The end segment of a robot hand's thumb, which curls by about 37°. Points are (y, z) in mm from its joint's axis: y to the back, z to the tip.
- Joint: 4 mm pivot in two bushes, 5 × 1.8, between fork faces 12.4 apart.
- Link: 4 wide, on a fixed 2 mm pin at (−4.6, 2.2), pulling 226 N toward the wrist.
- A torsion spring, 5.5 across and 3.7 long, sits on the pivot. Its leg presses on this part about 7 behind the axis at z = 9.6.
- A motor's round cap, 10.4 across and bevelled by 0.8 round its end, ends 4 below the axis, centred 3.4 behind it. It must stay clear through the whole curl.
- A soft pad covers the palm side from z = 16 to the tip and takes 50 N at z = 22.
- Length from the axis: 35 to 40.
- 2,000 a year, handled daily.

Its outside is a rounded thumb and its inside a deep slot, so die casting in A380 fits: one slide forms the slot and the back of the heel. The tongue's sides are milled and the holes reamed.

The tongue is 12 mm wide. Its bushes stand 0.15 proud on each side, so bronze and not paint or casting touches the fork, with 0.05 mm of play a side. The slot, about 4.6 mm wide at the joint, takes both link and spring, and its back wall is the spring's seat.

The motor's cap is the tight neighbour. The heel is therefore round about the bushes, and between them it is cut back to 1.8 mm below the axis.

From z = 16 the palm side is cut away for the pad, down to a back 5.5 mm thick there and thinner toward the tip. A pocket 5 mm wide and 2 deep keys the pad. The segment ends 37.5 mm from the axis. A 0.6 mm step on its back draws a nail. Without draft the walls of the pocket and of this step would drag in the die, so they open outward by 2°, which widens the pocket's mouth by 0.07 mm a side.

The model, in FreeCAD:

```python
"""Thumb outer segment."""

import math

import FreeCAD as App
import Part
from FreeCAD import Vector

PRESS = 0.02
LEAD_IN = 0.3  # the chamfer on a pin's end and at the mouth of its hole
PIN_D = 2
BUSH_D, BUSH_L, BUSH_PRESS = 5, 1.8, 0.03
BUSH_PROUD = 0.15
LINK_SLOT = 4.4
TIP_PAD_CORNER = 1.5
NAIL_DEEP = 0.6
KEY_HALF, KEY_DEEP = 2.5, 2  # the pad's key in the segment
DIE_DRAFT = 2  # degrees, on the walls of the key's pocket and of the nail's step
THUMB_CURL_PIN = (-4.6, 2.2)
THUMB_TONGUE = 6
THUMB_HEEL = [(-6.6, 2), (-6.4, -0.3, 2), (-1.1, -3.6, 3.5), (1.2, -3.6, 3.5), (6.6, 0.4), (13, 0.7)]  # the tongue's end is round about its bushes
HEEL_RELIEF_HALF, HEEL_RELIEF_Z = THUMB_TONGUE + BUSH_PROUD - BUSH_L, -1.8  # between the bushes it is cut back, and passes the encoder by 0.95 or more
THUMB_OUTER_ROWS = [(-9, 8.9, -9.2, 10.3, -1, 2.6), (0, 9.1, -9.2, 10.3, 3.5, 2.6), (16, 9, -9, 9.8, 4.3, 2.5), (26, 8.3, -7, 9.2, 4.4, 2.4), (32, 6.7, -4, 8.1, 4.5, 2.3), (36, 4, 0.2, 6.3, 4.6, 2.2), (37.5, 0.9, 4.1, 5, 4.6, 2)]
THUMB_SHOULDER = [(-12, 7.4), (3.6, 5.2, 4), (7.6, -0.6)]
THUMB_PAD_START, THUMB_NAIL = 16, (6, 15)


def interval(keys, s):
    """The index of the last key that is not above s."""
    return sum(key <= s for key in keys) - 1


def run_lengths(points):
    """The distance along a run of 2D points, at each of them."""
    run = [0]
    for a, b in zip(points, points[1:]):
        run.append(run[-1] + math.hypot(b[0] - a[0], b[1] - a[1]))
    return run


def along(rows, s, keys=None):
    """The row at s, on curves through the rows that never overshoot them."""
    keys = keys or [r[0] for r in rows]
    rates = [[(v - u) / (keys[i + 1] - keys[i]) for u, v in zip(rows[i], rows[i + 1])] for i in range(len(rows) - 1)]
    slopes = [rates[0], *([2 * p * q / (p + q) if p * q > 0 else 0 for p, q in zip(a, b)] for a, b in zip(rates, rates[1:])), rates[-1]]
    k = min(max(interval(keys, s), 0), len(rows) - 2)
    h = keys[k + 1] - keys[k]
    t = (s - keys[k]) / h
    return [(1 + 2 * t) * (1 - t) ** 2 * a + t * (1 - t) ** 2 * h * p + t * t * (3 - 2 * t) * b + t * t * (t - 1) * h * q for a, b, p, q in zip(rows[k], rows[k + 1], slopes[k], slopes[k + 1])]


def half_oval(half, high, n, count):
    """Evenly spaced points on half a superellipse, as fractions of its half width and height."""
    turns = [k * math.pi / 600 for k in range(601)]
    fine = [(math.copysign(abs(math.cos(t)) ** (2 / n), math.cos(t)), math.sin(t) ** (2 / n) if 0 < k < 600 else 0) for k, t in enumerate(turns)]
    run = run_lengths([(u * half, v * high) for u, v in fine])
    points = [fine[0]]
    for k in range(1, count):
        s = run[-1] * k / count
        i = interval(run, s)
        t = (s - run[i]) / (run[i + 1] - run[i])
        points.append(tuple(a + (b - a) * t for a, b in zip(fine[i], fine[i + 1])))
    return [*points, fine[-1]]


def limb(rows, count=26):
    """A smooth solid along z through rows (z, half width, front, back, widest line, fullness)."""
    keys = run_lengths(rows)
    wires = []
    for k in range(count):
        z, half, front, back, mid, n = along(rows, keys[-1] * k / (count - 1), keys)
        oval = half_oval(half, 0.9 * half, n, 12)[:-1]
        points = [Vector(half * u, mid + (back - mid) * v, z) for u, v in oval]
        points += [Vector(-half * u, mid + (front - mid) * v, z) for u, v in oval]
        curve = Part.BSplineCurve()
        curve.interpolate(Points=points[18:] + points[:18], PeriodicFlag=True, Parameters=[float(i) for i in range(25)])
        wires.append(Part.Wire([curve.toShape()]))
    return Part.makeLoft(wires, True, False, False, 8)


def outline(*corners):
    """A flat face through corners (u, v) or (u, v, radius)."""
    arcs, ends = [], []
    for k, c in enumerate(corners):
        at, before, after = (Vector(*p[:2]) for p in (c, corners[k - 1], corners[(k + 1) % len(corners)]))
        a, b = (before - at).normalize(), (after - at).normalize()
        half = a.getAngle(b) / 2
        r = c[2] if len(c) > 2 else 0
        ends.append((at + a * (r / math.tan(half)), at + b * (r / math.tan(half))))
        middle = at + (a + b).normalize() * (r / math.sin(half) - r) if r else None
        arcs.append(Part.Arc(ends[-1][0], middle, ends[-1][1]).toShape() if r else None)
    edges = []
    for k, arc in enumerate(arcs):
        if (ends[k - 1][1] - ends[k][0]).Length > 1e-6:
            edges.append(Part.LineSegment(ends[k - 1][1], ends[k][0]).toShape())
        if arc:
            edges.append(arc)
    return Part.Face(Part.Wire(edges))


def front_view(shape, y):
    """A flat shape (x, z), stood up at y."""
    return shape.transformed(App.Placement(Vector(0, y, 0), App.Rotation(Vector(1, 0, 0), 90)).toMatrix())


def across(face, x0, x1=None):
    """A side view (y, z), drawn out along x; with one size, to both sides."""
    x0, x1 = (-x0, x0) if x1 is None else (x0, x1)
    side = face.transformed(App.Placement(Vector(x0, 0, 0), App.Rotation(Vector(1, 1, 1), 120)).toMatrix())
    return side.extrude(Vector(x1 - x0, 0, 0))


def through(face, y0, y1):
    """A front view (x, z), drawn out along y."""
    return front_view(face, y0).extrude(Vector(0, y1 - y0, 0))


def led_in(d, at, half, both=False):
    """A cross hole with a lead-in at x = half, or on both sides, and room for the countersink before it."""
    hole = Part.makeCylinder(d / 2, 24, Vector(-12, *at), Vector(1, 0, 0))
    for s in (1, -1) if both else (1,):
        hole = hole.fuse(Part.makeCone(d / 2 + LEAD_IN + 1, d / 2 - 0.1, LEAD_IN + 1.1, Vector(s * (half + 1), *at), Vector(-s, 0, 0)))
    return hole


def oblong(u0, u1, v0, v1, r):
    return outline((u0, v0, r), (u1, v0, r), (u1, v1, r), (u0, v1, r))


def widest_line(rows, start, back=0):
    """Side view of the seam between a pad and its segment, from z = start past the tip."""
    tip = rows[-1]
    stations = [start + (tip[0] - start) * k / 6 for k in range(7)]
    points = [Vector(along(rows, z)[4] + back, z, 0) for z in stations]
    slope = (points[-1].x - points[-2].x) / (points[-1].y - points[-2].y)
    line = Part.BSplineCurve()
    line.interpolate([*points, Vector(points[-1].x + 3 * slope, tip[0] + 3, 0)])
    return line


def in_front(line, half, corner=0):
    """All that lies before a seam; corner: the radius where the seam starts."""
    a, b = line.StartPoint, line.EndPoint
    low = Vector(-30, a.y - 0.4, 0)
    seam = line.toShape()
    edges = [seam]
    if corner:
        # the arc's centre is as far from the seam as from the lower edge
        way = (low - a).normalize()
        up = Vector(way.y, -way.x, 0)
        t0, t1 = line.FirstParameter, line.FirstParameter + 4 * corner
        for _ in range(60):
            t = (t0 + t1) / 2
            tangent = seam.tangentAt(t)
            inward = Vector(-tangent.y, tangent.x, 0)
            centre = seam.valueAt(t) + inward * corner
            if (centre - a).dot(up) < corner:
                t0 = t
            else:
                t1 = t
        a = centre - up * corner
        arc = Part.Arc(a, centre - (up + inward).normalize() * corner, seam.valueAt(t))
        edges = [arc.toShape(), line.toShape(t, line.LastParameter)]
    edges += Part.makePolygon([b, Vector(-30, b.y, 0), low, a]).Edges
    return across(Part.Face(Part.Wire(edges)), half)


def drafted(plan, y0, way):
    """A front view, drawn out along y, that opens with the die's draft toward the palm (way -1) or the back (1). plan(w): its face, grown by w; at y0 w is 0."""
    slope = way * math.tan(math.radians(DIE_DRAFT))
    return Part.makeLoft([front_view(plan(slope * (y - y0)).OuterWire, y) for y in (-20, 20)], True, True)


def key_room(rows, start):
    """The pocket has the key's size at its floor."""
    plan = lambda w: oblong(-KEY_HALF - w, KEY_HALF + w, start + 3 - w, rows[-1][0] - 9 + w, 2 + w)
    return in_front(widest_line(rows, start, KEY_DEEP), 12).common(drafted(plan, along(rows, start)[4] + KEY_DEEP, -1))


def pad_room(rows, start):
    """All that a pad takes from its segment: the palm side, and the pocket for its key."""
    return in_front(widest_line(rows, start), 12, TIP_PAD_CORNER).fuse(key_room(rows, start))


def nail(rows, start, half, length):
    """The shallow step that draws a nail on a segment's back."""
    tip = rows[-1][0] - 1.6
    edge = lambda w: outline((-half - w, tip - length - w, 2.6 + w), (half + w, tip - length - w, 2.6 + w), (half + w, tip + w, half - 0.3 + w), (-half - w, tip + w, half - 0.3 + w))
    plan = drafted(edge, along(rows, start)[3], 1)
    return plan.cut(in_front(widest_line(rows, start), 12)).cut(limb(rows).translated(Vector(0, -NAIL_DEEP, 0)))


def tongue_side(shoulder):
    return outline(*shoulder, (shoulder[-1][0] + 6, shoulder[-1][1]), (shoulder[-1][0] + 6, -14), (shoulder[0][0] - 6, -14), (shoulder[0][0] - 6, shoulder[0][1]))


def tongue_room(shoulder, half):
    """What is cut from both sides of a tongue, to clear the fork it lies in."""
    return [across(tongue_side(shoulder), *sorted((s * half, s * 12))) for s in (-1, 1)]


def link_slot(back, front, top, heel):
    """The slot for the coupling link and the spring; it runs on inside to z = top where the segment would be solid. heel: its back near the mouth."""
    side = outline((-14, 7.2), (front, 7.1), (front + 0.3, top, 1.2), (back - 0.3, top, 1.2), *heel, (heel[-1][0] + 0.1, -12), (-14, -12))
    half = LINK_SLOT / 2
    return across(side, 9).common(through(outline((-half - 0.55, -13), (half + 0.55, -13), (half - 0.6, 20), (0.6 - half, 20)), -15, 15))


def thumb_slot():
    """Its mouth is widened for the encoder's cap. The gap takes up 0.25 on each casting and 0.3 on the gearmotor's length."""
    half = HEEL_RELIEF_HALF
    relief = through(outline((-half - 2, -12), (half + 2, -12), (half, HEEL_RELIEF_Z, 0.8), (-half, HEEL_RELIEF_Z, 0.8)), -14, 7)
    return link_slot(7, -6, THUMB_PAD_START - 2.2, [(7, -3)]).fuse(relief)


def make_thumb_outer_segment():
    rows = THUMB_OUTER_ROWS
    segment = limb(rows)
    segment = segment.cut(nail(rows, THUMB_PAD_START, *THUMB_NAIL))
    segment = segment.cut(pad_room(rows, THUMB_PAD_START))
    segment = segment.common(across(outline(*THUMB_HEEL, (13, 50), (-14, 50), (-14, 8)), 12))
    segment = segment.cut(thumb_slot())
    for room in tongue_room(THUMB_SHOULDER, THUMB_TONGUE):
        segment = segment.cut(room)
    segment = segment.cut(led_in(BUSH_D - BUSH_PRESS, (0, 0), THUMB_TONGUE, True))
    segment = segment.cut(led_in(PIN_D - PRESS, THUMB_CURL_PIN, THUMB_TONGUE))
    return segment.removeSplitter()


result = make_thumb_outer_segment()
Part.show(result)
```
